This pinion drives the output gear of a strong servo and turns on a fixed, hardened pin of 2.5 mm.

- Datum: the end face that runs against a bronze flange, 4.5 across.
- Output gear: 34 teeth, module 0.5, 20°, shift −0.5, 11.25 mm away, from z 2.94 to 7.44. Ratio 3.09:1.
- It carries a hardened wheel, 2.4 thick, from z 0.15 to 2.55. The wheel's hole is a star shaped to this pinion's teeth, 5.68 across the tips, with 0.01 play on the flanks. A recess in the wheel's face toward the flange, 10.4 across and 0.8 deep, leaves the star from z 0.95 to 2.55. The wheel brings in the torque.
- Free length on the pin: 7.5, then another gear's end.
- 1.26 N·m at stall, 290 rpm unloaded, greased, shock from crashes.
- Play on the pin at most 0.02.
- 20,000 a year.

At stall the teeth carry at most 1.26 N·m / 2.75 mm = 458 N on 4.45 mm of face. That calls for a hard surface over a tough core, hence 16MnCr5, case-hardened after hobbing.

The centre distance makes 45 teeth in all, so the pinion has 11, with a shift of +0.5 against undercut. This also raises the root circle to 4.75, which leaves 1.1 mm of steel round the bore, slightly more than a tooth's depth.

Over the first 2.55 mm the teeth are turned down to 5.7 and chamfered, then pressed into the wheel's star. The tips are 0.02 tight and centre it; the flanks carry the torque. Only the pinion's end rubs on its bronze flange, as the wheel's recess is wider than that. The wheel's rim starts at 0.15 to stay clear of an equal flange on the next shaft, 9 mm away, which its teeth overlap.

The bore is reamed to 2.52 before hardening. The pressed wheel closes it slightly, so it is gauged afterwards. At 7.39 long, the pinion keeps about 0.1 of end play.

The part in FreeCAD (millimetres):

```python
"""Third pinion."""

import math
import FreeCAD as App
import Part
from FreeCAD import Vector

LEAD_IN = 0.3
STAGE_4 = (0.5, 11)
PRESSURE_ANGLE, SHIFT, THINNING, TOPPING, ROOT_ROUNDING = 20, 0.5, 0.01, 0.1, 0.15
THIRD_FACE = 2.4
THIRD_STUB = 5.7
THIRD_PROUD = 0.15
PIN_D = 2.5
END_PLAY = 0.06
BORE_LEAD_IN = 0.2
THIRD_RUN = 0.02
BUSH_FLANGE_T = 0.3


def tip_d(module, count, shift):
    return module * (count + 2 + 2 * shift - 2 * TOPPING)


CEILING_Z = 37
THIRD_Z = 29.25
TRAIN_TOP_Z = CEILING_Z - BUSH_FLANGE_T - END_PLAY
THIRD_PINION_L = TRAIN_TOP_Z - THIRD_Z


def polar(radius, radians):
    return Vector(radius * math.cos(radians), radius * math.sin(radians), 0)


def teeth(module, count, shift):
    """Involute teeth, the first on +x; below the base circle their flanks are radial."""
    angle, pitch = math.radians(PRESSURE_ANGLE), module * count / 2
    base, root, tip = pitch * math.cos(angle), pitch + module * (shift - 1.25), tip_d(module, count, shift) / 2

    def half(radius):
        roll = math.acos(min(base / radius, 1))
        return (math.pi / 2 + 2 * shift * math.tan(angle) - THINNING / module) / count + math.tan(angle) - angle - math.tan(roll) + roll

    heel = root + ROOT_ROUNDING * module
    radii = [heel] + [base + (tip - base) * k / 4 for k in range(5)]
    step = math.tau / count
    edges = []
    for k in range(count):
        rising, falling = ([polar(r, k * step + way * half(r)) for r in radii] for way in (-1, 1))
        rising_curve, falling_curve = Part.BSplineCurve(), Part.BSplineCurve()
        rising_curve.interpolate(rising[1:])
        falling_curve.interpolate(falling[1:])
        edges += [
            Part.LineSegment(rising[0], rising[1]).toShape(),
            rising_curve.toShape(),
            Part.Arc(rising[-1], polar(tip, k * step), falling[-1]).toShape(),
            falling_curve.toShape(),
            Part.LineSegment(falling[1], falling[0]).toShape(),
            Part.Arc(falling[0], polar(root, (k + 0.5) * step), polar(heel, (k + 1) * step - half(heel))).toShape(),
        ]
    return Part.Face(Part.Wire(edges))


def turned(points):
    """A solid of revolution about z from (radius, z) points; its seam is on -x, in a gap between teeth."""
    profile = Part.makePolygon([Vector(-r, 0, z) for r, z in points + points[:1]])
    return Part.Face(profile).revolve(Vector(0, 0, 0), Vector(0, 0, 1), 360)


def stub_pinion(stage, length, stub, stub_l):
    """From z = 0 to stub_l the pinion's teeth are turned down and chamfered, to go into a wheel."""
    module, count = stage
    outside = tip_d(module, count, SHIFT)
    pinion = teeth(module, count, SHIFT).extrude(Vector(0, 0, length))
    return pinion.cut(turned([(stub / 2 - LEAD_IN, 0), (outside, 0), (outside, stub_l), (stub / 2, stub_l), (stub / 2, LEAD_IN)]))


length = THIRD_PINION_L
stub_l = THIRD_FACE + THIRD_PROUD

bore = (PIN_D + THIRD_RUN) / 2
mouth = bore + BORE_LEAD_IN
pinion = stub_pinion(STAGE_4, length, THIRD_STUB, stub_l)
pinion = pinion.cut(turned([(0, 0), (mouth, 0), (bore, BORE_LEAD_IN), (bore, length - BORE_LEAD_IN), (mouth, length), (0, length)]))

result = pinion.removeSplitter()
Part.show(result)
```
